We need the left one of two doors on a machine's electrical cabinet. The opening is 800 mm wide and 431 mm high. Measure from its middle, its sill and the cabinet's front face, which the door should match.

The door turns on 6 mm shoulder screws at top and bottom, 371.5 mm left and 12 mm back, with a 1.6 mm washer at each. A snap-in pull needs a 49 by 89 mm cut-out, centred 47 mm left and 218 mm up. A bolt fits on two M4 studs on the meeting edge, 27 and 67 mm up. An earth stud goes on the outer edge, 92 mm up. All three studs are 12 mm back.

The other door's lock cam turns 22 mm behind the front face and must pass behind this door. A 40 N magnet on the sill holds it shut. Forty a year.

A flat sheet would flop and give the pivots nothing to hold, so the door is a shallow tray, laser cut and bent from 2 mm DC01. It weighs about 3 kg. Its edges are 20 mm deep, which lets the cam pass 2 mm behind them.

The height is 426.6 mm: the opening less two washers and 1.2 mm of play. It stops 1 mm short of the middle and 2.5 mm short of the post.

The pivot holes are 6.3 mm, through the upper and lower edges. The front corner must swing past the post, 28.5 mm from the pivot. A sharp corner would reach 28.6 mm and touch; the bend's 4 mm outer radius brings it down to 27.4.

The edges stop 6 mm short of the corners, so neighbouring bends don't collide. Three 4 mm holes in the side edges take clinched studs for bolt and earth.

CAD program (CadQuery, mm):

```python
"""Left door, lying face up: x runs right from the opening's middle, y up from the door's lower edge (1.6 mm above the sill), z forward from the cabinet's front face."""

import cadquery as cq

WIDTH = 900
TUBE = 50
CASTER_H = 100
PAD_T = 8
FRAME_Z0 = CASTER_H + PAD_T
INNER_W = WIDTH - 2 * TUBE
LINTEL_Z = 589
DOOR_T, DOOR_SKIN, DOOR_GAP, DOOR_SIDE_GAP, DOOR_TOP_GAP, WASHER_T = 20, 2, 1, 2.5, 1.2, 1.6
DOOR_Z0, DOOR_Z1 = FRAME_Z0 + TUBE + WASHER_T, LINTEL_Z - WASHER_T - DOOR_TOP_GAP
DOOR_EDGE = INNER_W / 2 - DOOR_SIDE_GAP
PIVOT_X = DOOR_EDGE - 26
PIVOT_Y = 12
PULL_X, PULL_Z, PULL_CUTOUT = 47, 376, (49, 89)
BOLT_STUD_Z = (25, 65)
DOOR_STUD_Y, DOOR_EARTH_Z = 12, 90


def folded(workplane, start, end, t):
    """Section of bent sheet; every bend has an inside radius of one thickness."""
    inner, outer = t, 2 * t
    return (
        workplane.moveTo(start, -DOOR_T)
        .lineTo(start, -outer)
        .tangentArcPoint((outer, outer))
        .lineTo(end - outer, 0)
        .tangentArcPoint((outer, -outer))
        .lineTo(end, -DOOR_T)
        .lineTo(end - t, -DOOR_T)
        .lineTo(end - t, -outer)
        .tangentArcPoint((-inner, inner))
        .lineTo(start + outer, -t)
        .tangentArcPoint((-inner, -inner))
        .lineTo(start + t, -DOOR_T)
        .close()
    )


h, t, relief = DOOR_Z1 - DOOR_Z0, DOOR_SKIN, 3 * DOOR_SKIN
x0, x1 = -DOOR_EDGE, -DOOR_GAP

sides = folded(cq.Workplane("XZ", origin=(0, h - relief, 0)), x0, x1, t).extrude(h - 2 * relief)
ends = folded(cq.Workplane("YZ", origin=(x0 + relief, 0, 0)), 0, h, t).extrude(x1 - x0 - 2 * relief)

pivots = cq.Workplane("XZ", origin=(0, h, 0)).center(-PIVOT_X, -PIVOT_Y).circle(6.3 / 2).extrude(h)
pull = (
    cq.Workplane("XY")
    .box(*PULL_CUTOUT, 2 * t)
    .edges("|Z")
    .fillet(1)
    .translate((-PULL_X, PULL_Z - DOOR_Z0, 0))
)
earth = cq.Workplane("YZ", origin=(x0, 0, 0)).center(DOOR_EARTH_Z, -DOOR_STUD_Y).circle(4 / 2).extrude(t)
bolt_studs = (
    cq.Workplane("YZ", origin=(x1, 0, 0))
    .pushPoints([(z, -DOOR_STUD_Y) for z in BOLT_STUD_Z])
    .circle(4 / 2)
    .extrude(-t)
)

result = sides.union(ends).cut(pivots).cut(pull).cut(earth).cut(bolt_studs)
```
